Close and cushion the ends of a small quadcopter's landing skids, which are tubes 7 mm outside and 6 mm inside. These ends are all that should touch flat ground; the skid's axis has to ride 5.8 mm above it, and the next lowest part reaches 5 mm below the axis. The last 12 mm of each tube is free. A landing puts 10 N on each end, on tarmac or grass. Parts are fitted by hand without glue and must stay on; 200,000 a year.

It has to grip, cushion and wear, so I mould it in a rubber-like TPE. The bore is 6.6 mm, which stretches about 6% over the tube and holds without glue. Its mouth opens to 7.6 mm so that it starts easily by hand. The tube goes in 11 mm and stops against a step.

The ground meets a bulb 11.6 mm across, which sets the axis at 5.8 mm and leaves 0.8 mm under the next lowest part. Below the tube that is 2.3 mm of soft material to take the landing. The nose tapers to 5.5 mm with rounded edges, so it slides through grass, and the bore's end is hollowed to a cone, so the nose is not one thick lump.

A collar of 10.4 mm stiffens the mouth against rolling back, with a 9 mm groove between it and the bulb. The whole cap is 16 mm long and round, so it fits any way up.

CAD program (FreeCAD, mm):

```python
"""Skid cap."""

import math
import FreeCAD as App
import Part
from FreeCAD import Vector

SKID_D = 7
SKID_Z = 5.8
CAP_LENGTH, CAP_D, CAP_DEPTH, CAP_GRIP = 16, 2 * SKID_Z, 11, 0.4
CAP_COLLAR, CAP_GROOVE, CAP_BULB, CAP_NOSE_D = (10.4, 2.6), (9, 4), 10, 5.5


def revolve(wire):
    return Part.Face(wire).revolve(Vector(0, 0, 0), Vector(0, 0, 1), 360)


def rounded_profile(corners):
    """Closed wire in the XZ plane through (x, z, corner radius)."""
    points = [Vector(x, 0, z) for x, z, r in corners]
    edges, ends = [], []
    for i, (x, z, r) in enumerate(corners):
        p = points[i]
        if r == 0:
            ends.append((p, p, None))
            continue
        u = (points[i - 1] - p).normalize()
        v = (points[(i + 1) % len(points)] - p).normalize()
        half = u.getAngle(v) / 2
        t = r / math.tan(half)
        middle = p + (u + v).normalize() * (r / math.sin(half) - r)
        ends.append((p + u * t, p + v * t, middle))
    for i, (start, end, middle) in enumerate(ends):
        if middle is not None:
            edges.append(Part.Arc(start, middle, end).toShape())
        edges.append(Part.LineSegment(end, ends[(i + 1) % len(ends)][0]).toShape())
    return Part.Wire(edges)


def cap_bore():
    r = (SKID_D - CAP_GRIP) / 2
    points = [(0, 0), (r + 0.5, 0), (r, 0.8), (r, CAP_DEPTH), (r - 1, CAP_DEPTH), (1, CAP_LENGTH - 2.2), (0, CAP_LENGTH - 2.2), (0, 0)]
    return revolve(Part.makePolygon([Vector(x, 0, z) for x, z in points]))


(collar_d, collar_end), (groove_d, groove_end) = CAP_COLLAR, CAP_GROOVE
profile = rounded_profile([
    (0, 0, 0),
    (collar_d / 2, 0, 0.6),
    (collar_d / 2, collar_end, 0.6),
    (groove_d / 2, collar_end, 0),
    (groove_d / 2, groove_end, 0),
    (CAP_D / 2, groove_end + 1, 1.8),
    (CAP_D / 2, CAP_BULB, 1.8),
    (CAP_NOSE_D / 2, CAP_LENGTH, 1.8),
    (0, CAP_LENGTH, 0),
])
cap = revolve(profile).cut(cap_bore())

result = cap
Part.show(result)
```
